- The same piece serves twice on a slide's middle member: as the pivot of a locking pawl, and as the post of its spring.
- Datum: the inboard face of the member, a 1 mm sheet with 3.1 mm holes, countersunk at 90° to 4.3 mm on the outboard face.
- Pawl: 1.3 mm thick, with a 4.2 mm hole; it must turn freely by 5.5°.
- Spring: one loop, 4.4 mm inside and 1.45 mm long.
- Inboard, the next member's web runs 2.8 mm from the sheet. Outboard, another web runs 0.4 mm from it.
- Load: 125 N across the pivot, from the pawl.
- 100,000 a year, dry air.

Free turning and a tight rivet need a shoulder between them. The 4 mm shoulder seats on the sheet, and only the 3 mm tail behind it is set, so riveting can't pinch the pawl.

The shoulder is 1.5 mm long. That gives the 1.3 mm pawl 0.2 mm of end play and just takes the spring's 1.45 mm, which is why one piece can do both jobs. The head is 6 mm across, so it overlaps the pawl's hole by 0.9 mm all round. At 0.7 mm high it ends 2.2 mm from the sheet, 0.6 mm clear of the next member.

Outboard, the tail fills the countersink flush. Its 3 mm section takes the pawl's load at 125 / 7.1 = 18 MPa. C10C wire, extruded at the tail and upset at the head, then zinc plated, suits this shape.

CAD program (CadQuery, mm):

```python
"""Pawl rivet, as set.

z runs inboard along its axis from the sheet's outboard face; the datum, the inboard face, is at z = 1.
"""

import cadquery as cq

CLEAR = 0.2
MIDDLE_T = 1
PAWL_T = 1.3
PAWL_RIVET_D, PAWL_HEAD_D, PAWL_HEAD_H = 4, 6, 0.7
RIVET_D = 3
RIVET_PLAY = 0.1
SINK_DEPTH = 0.6
HEAD_EDGE = 0.2


def flush(d, z=0, way=1):
    """A rivet's end as it fills its countersink in the face at z."""
    depth = SINK_DEPTH + RIVET_PLAY / 2
    return [(d / 2 + depth, z), (d / 2, z + way * depth)][::way]


def headed(shank, d, z, h):
    return [(shank / 2, z), (d / 2, z), (d / 2, z + h - HEAD_EDGE), (d / 2 - HEAD_EDGE, z + h)]


def shouldered(tail, grip, shoulder, length, d, h):
    """A shoulder rivet, set flush in a sheet as thick as the grip."""
    return flush(tail) + [(tail / 2, grip), (shoulder / 2, grip)] + headed(shoulder, d, length, h)


PAWL_RIVET = shouldered(RIVET_D, MIDDLE_T, PAWL_RIVET_D, MIDDLE_T + PAWL_T + CLEAR, PAWL_HEAD_D, PAWL_HEAD_H)
profile = PAWL_RIVET

result = (
    cq.Workplane("XZ")
    .polyline([(0, profile[0][1]), *profile, (0, profile[-1][1])])
    .close()
    .revolve(360, (0, 0, 0), (0, 1, 0))
)
```
